An air motor stands on top of a milling quill and drives the spindle inside it. This part carries the motor and also clamps a lifting collar on the quill.

Datum: the collar's seating face, upward, and the quill's axis.

- Quill: its top is 0.2 below the datum, 100 across, with a 75 mm bore and six M6 threads on an 88 mm circle, at 15 degrees and every 60 from there.
- Collar: a recess 121 across and 14 deep; the motor's flange must not sit below its rim.
- Motor: spigot 55.98 across and 5 long; flange 118 across and 12 thick; three M10x25 bolts on a 98 mm circle at 105, 225 and 345 degrees.
- A bearing in the quill must stay free, 25 below the datum.
- Load: 17 kg motor, 110 N m. 20 a year.

Motor and spindle shafts plug into each other, so the plate's main task is to centre the motor on the quill. I turn the lower spigot and the bore in one chucking. The spigot is 0.02 under the quill's 75 mm and only 6 long, well short of the bearing. The bore of 56 takes the motor's spigot.

The disc is 120 across and 14 thick, which fills the recess up to the rim. The quill ends 0.2 mm lower than the collar, so the six M6 screws press the plate on the collar and not on the quill. Their heads are sunk 7 mm, under the motor's flange.

The motor's M10 threads lie midway between those screws. They go right through the plate, but a 25 mm bolt under a 12 mm flange stops 1 mm short of the underside. C45 gives threads that stand repeated motor changes; zinc plating keeps off rust.

The part in CadQuery (millimetres):

```python
"""Motor plate."""

import cadquery as cq

LEAD_IN = 0.5
TOP_BEARING = (45, 75, 16)
MOUNT_D, MOUNT_T, MOUNT_SPIGOT, MOUNT_BORE, MOUNT_SUNK, MOUNT_SCREW_ANGLE = 120, 14, 6, 56, 7, 15

spigot = (
    cq.Workplane("XY")
    .circle((TOP_BEARING[1] - 0.02) / 2)
    .extrude(-MOUNT_SPIGOT)
    .faces("<Z")
    .chamfer(LEAD_IN)
)

plate = (
    cq.Workplane("XY")
    .circle(MOUNT_D / 2)
    .extrude(MOUNT_T)
    .edges("%CIRCLE")
    .chamfer(LEAD_IN)
    .union(spigot)
)

# bore
plate = (
    plate.cut(
        cq.Workplane("XY", origin=(0, 0, -MOUNT_SPIGOT))
        .circle(MOUNT_BORE / 2)
        .extrude(MOUNT_SPIGOT + MOUNT_T)
    )
    .edges(cq.selectors.RadiusNthSelector(0))
    .chamfer(LEAD_IN)
)

result = (
    plate
    # quill screws, M6
    .copyWorkplane(cq.Workplane("XY", origin=(0, 0, MOUNT_T)))
    .polarArray(44, MOUNT_SCREW_ANGLE, 360, 6)
    .cboreHole(6.6, 11, MOUNT_SUNK, MOUNT_T)
    # motor bolts, M10
    .copyWorkplane(cq.Workplane("XY", origin=(0, 0, MOUNT_T)))
    .polarArray(49, 225, 360, 3)
    .hole(10, MOUNT_T)
)
```
